At the back of a robot's wrist joint, a cable tube that turns with the output has to carry a magnetic ring, so that the output angle can be read. Design the hub for its end. z = 0 is the back of the brake; all parts share the joint's axis.

- Tube: Ø15.5 outside, Ø14 inside, ends at z = 13. Cable and air tube leave through it.
- Magnetic ring: 33 × 21 × 2, front at z = 13.
- Bearing: 17 × 23 × 4, front at z = 16, in a fixed casing.
- Circuit board: z = 23 to 24.6, with an Ø19 hole.
- Plastic edge bush: for a Ø16 end, from z = 25.6, 3 mm grip.
- Keep clear: the motor shaft turns up to z = 6, and a fixed sensor stands 17.3 mm from the axis.

It turns at 30 rpm at most and carries only the drag of the lines. It must come off for service. 1,000 a year.

The ring has to run true to the bearing, so its seat and the journal are turned in one chucking, from one bar of 7075. The walls are thin: 1.5 mm at the journal and 1 mm at the nose.

The hub steps down toward the board, so ring, bearing and bush all go on from the same side. It begins at z = 7, 1 mm off the motor shaft. A socket 6 mm deep takes the tube, and one M3 set screw holds it, so it comes off again.

The collar round the socket is Ø29. That gives the set screw 6.75 mm of wall and still passes the fixed sensor by 2.8 mm. An Ø18.5 shoulder stops the bearing's inner ring.

Beyond the journal an Ø16 nose passes the board's hole with 1.5 mm all round and ends at z = 28.6, where the bush has its full grip. Beyond the socket the bore is 14 mm, like the tube's, so the lines meet no step.

CAD program (FreeCAD, mm):

```python
"""Encoder hub 20."""

import FreeCAD as App
import Part
from FreeCAD import Vector

CLOSE = 0.02                     # off the diameter of a spigot that centres a gear or an encoder
TIGHT = 0.01                     # k5 on a bearing seat
BOARD_T = 1.6
SET_SCREW = (3, 6)
HUB_Z = 7
HUB_T = 6
FLOOR_Z = 16
FLOOR_T = 5
LAND_H = 2
BOARD_RISE = FLOOR_Z + FLOOR_T + LAND_H
BUSH_Z = BOARD_RISE + BOARD_T + 1
BUSH_GRIP = 3

output_ring, ring_bore = (33, HUB_Z + HUB_T, 2), 21
bearing, hub_d, shoulder_d, nose_d, bore_d = ("6703", 17, 23, 4), 29, 18.5, 16, 14
tube = (16, 14)
tube_seat = tube[0] - 0.5  # both ends of the cable tube are turned to this


def outline(points):
    """The face inside points (u, v) or (u, v, corner)."""
    spots, corners = [Vector(p[0], 0, p[1]) for p in points], []
    for k, point in enumerate(points):
        here = spots[k]
        if len(point) > 2:
            back = (spots[k - 1] - here).normalize()
            on = (spots[(k + 1) % len(spots)] - here).normalize()
            corners += [here + back * point[2], here + on * point[2]]
        else:
            corners.append(here)
    return Part.Face(Part.makePolygon(corners + corners[:1]))


def turned(points):
    """An outline (r, z) revolved about z."""
    return outline(points).revolve(Vector(0, 0, 0), Vector(0, 0, 1), 360)


def hub_outline():
    """z = 0 is the back of the brake. Over the tube's socket lie the encoder ring's seat, the bearing's journal, and a nose for the edge bush."""
    top = BUSH_Z + BUSH_GRIP
    (_, ring_z, ring_t), journal_end = output_ring, FLOOR_Z + bearing[3] + 1
    seat, journal, nose, bore = (ring_bore - CLOSE) / 2, (bearing[1] + TIGHT) / 2, nose_d / 2, bore_d / 2
    return [(tube_seat / 2, HUB_Z, 0.3), (hub_d / 2, HUB_Z, 0.3), (hub_d / 2, ring_z, 0.3), (seat, ring_z),
            (seat, ring_z + ring_t, 0.3), (shoulder_d / 2, ring_z + ring_t), (shoulder_d / 2, FLOOR_Z),
            (journal, FLOOR_Z), (journal, journal_end, 0.3), (nose, journal_end), (nose, top, 0.3),
            (bore, top), (bore, ring_z), (tube_seat / 2, ring_z)]


hub = turned(hub_outline())

# set screw hole, through one wall
screw_start = tube_seat / 2 - 1
screw_hole = Part.makeCylinder(SET_SCREW[0] / 2, hub_d / 2 + 1 - screw_start,
                               Vector(screw_start, 0, HUB_Z + HUB_T / 2), Vector(1, 0, 0))

result = hub.cut(screw_hole)
Part.show(result)
```
